In a toy gripper, a slider pushes two jaws open through a pair of these links, one turned over; 60,000 are needed a year. The slider carries two 6 mm pins, 13 mm apart across its travel and even about the middle plane. Each jaw has a 6 mm pin too. With the jaws wide open, that pin stands 11.5 mm ahead of the slider's pin and 7.4 mm further out. If the slider went on, the link would come square to the travel and the linkage could flip over, so the links themselves must stop it at the wide-open position. Both links lie in one layer, in a gap of 2.9 mm between other boards. The slider pushes with 20 N at most, shared by the two.

The pins' positions give the link's length: √(11.5² + 7.4²) = 13.7 mm between holes. At that angle, 33° to the travel, each link carries 10/cos 33° = 12 N if something holds the jaws just short of the stop. I cut it by laser from 2.5 mm plywood, which leaves 0.4 mm of play in its layer.

The holes are 6.4 mm, to turn on 6 mm pins. The body is 12 mm wide, so two links side by side on pins 13 mm apart don't touch. Beside a hole 5.6 × 2.5 mm remains, and 12 N there is under 1 MPa.

The stop is a heel behind the slider's pin. Its flat edge lies 6.5 mm from that pin, half the pins' distance, and is turned so that it falls on the middle plane when the jaws are wide open. There it meets the other link's heel face to face, 57° before the link would stand square. The heels then take the push, and load the links more than the 12 N does. A free jaw pushes back only along its arm, 37° to the travel: 10 N against the slider and 10 × tan 37° = 7.5 N outward. About the slider's pin that makes 10 × 7.4 + 7.5 × 11.5 = 160 N·mm, which the heel's end, 8 mm behind the pin, holds with 20 N. Across the slider's hole the section modulus is 2.5 × (12³ − 6.4³)/(6 × 12) = 51 mm³, so the link bends there at about 3 MPa, which plywood bears easily. No extra piece is needed.

CAD program (build123d, mm):

```python
"""Jaw link. The heels of the two links meet before the linkage reaches its dead centre; the far link is this one turned over."""

from math import atan2, cos, degrees, radians, sin, sqrt
from build123d import *

BOARD = 2.5  # printed model plywood, for the plates that carry load
PIN_PLAY = 0.4
PIN_D = 6
RUNNING_HOLE = PIN_D + PIN_PLAY
JAW_FLANGE_X = -117.5
JAW_PIVOT = (-165.5, 25.5)
JAW_ARM = 19.3
JAW_ARM_ANGLE = 123
JAW_LINK, JAW_LINK_WIDTH, SLIDER_PIN_Y = 13.7, 12, 6.5
HEEL_FROM, HEEL_TO, HEEL_BACK = 2, 9, 2.5  # behind the slider's pin, with the jaws wide open
SLIDER_PINS = 12.5
JAW_OPEN = 20


def polar(origin, length, angle):
    return origin[0] + length * cos(radians(angle)), origin[1] + length * sin(radians(angle))


def heading(start, end):
    return degrees(atan2(end[1] - start[1], end[0] - start[0]))


def outline(*corners, mode=Mode.ADD):
    """A polygon; a corner (x, y, radius) is rounded."""
    points = [corner[:2] for corner in corners]
    if sum(a[0] * b[1] - b[0] * a[1] for a, b in zip(points, points[1:] + points[:1])) < 0:
        points.reverse()
    with BuildSketch() as shape:
        Polygon(*points, align=None)
        for x, y, *radius in corners:
            if radius:
                fillet(shape.vertices().sort_by_distance((x, y, 0))[0], radius[0])
    add(shape.sketch, mode=mode)


def disc(x, y, diameter, mode=Mode.ADD):
    with Locations((x, y)):
        Circle(diameter / 2, mode=mode)


def hole(x, y, diameter):
    disc(x, y, diameter, Mode.SUBTRACT)


def jaw_out(opening):
    pin = polar((JAW_PIVOT[0], -JAW_PIVOT[1]), JAW_ARM, JAW_ARM_ANGLE + opening)
    return JAW_FLANGE_X - SLIDER_PINS - pin[0] - sqrt(JAW_LINK ** 2 - (pin[1] + SLIDER_PIN_Y) ** 2)


pin = polar((JAW_PIVOT[0], -JAW_PIVOT[1]), JAW_ARM, JAW_ARM_ANGLE + JAW_OPEN)
wide_open = heading((JAW_FLANGE_X - jaw_out(JAW_OPEN) - SLIDER_PINS, -SLIDER_PIN_Y), pin)
with BuildPart() as link:
    with BuildSketch():
        with Locations(Rot(0, 0, -wide_open)):
            outline((0, 0), polar((0, 0), JAW_LINK_WIDTH / 2, wide_open - 90), (HEEL_FROM, SLIDER_PIN_Y), (HEEL_TO, SLIDER_PIN_Y, 1),
                    (HEEL_TO, HEEL_BACK), polar((0, 0), JAW_LINK_WIDTH / 2, wide_open + 90))
        with Locations((JAW_LINK / 2, 0)):
            SlotCenterToCenter(JAW_LINK, JAW_LINK_WIDTH)
        for x in (0, JAW_LINK):
            hole(x, 0, RUNNING_HOLE)
    extrude(amount=BOARD / 2, both=True)

result = link.part
```
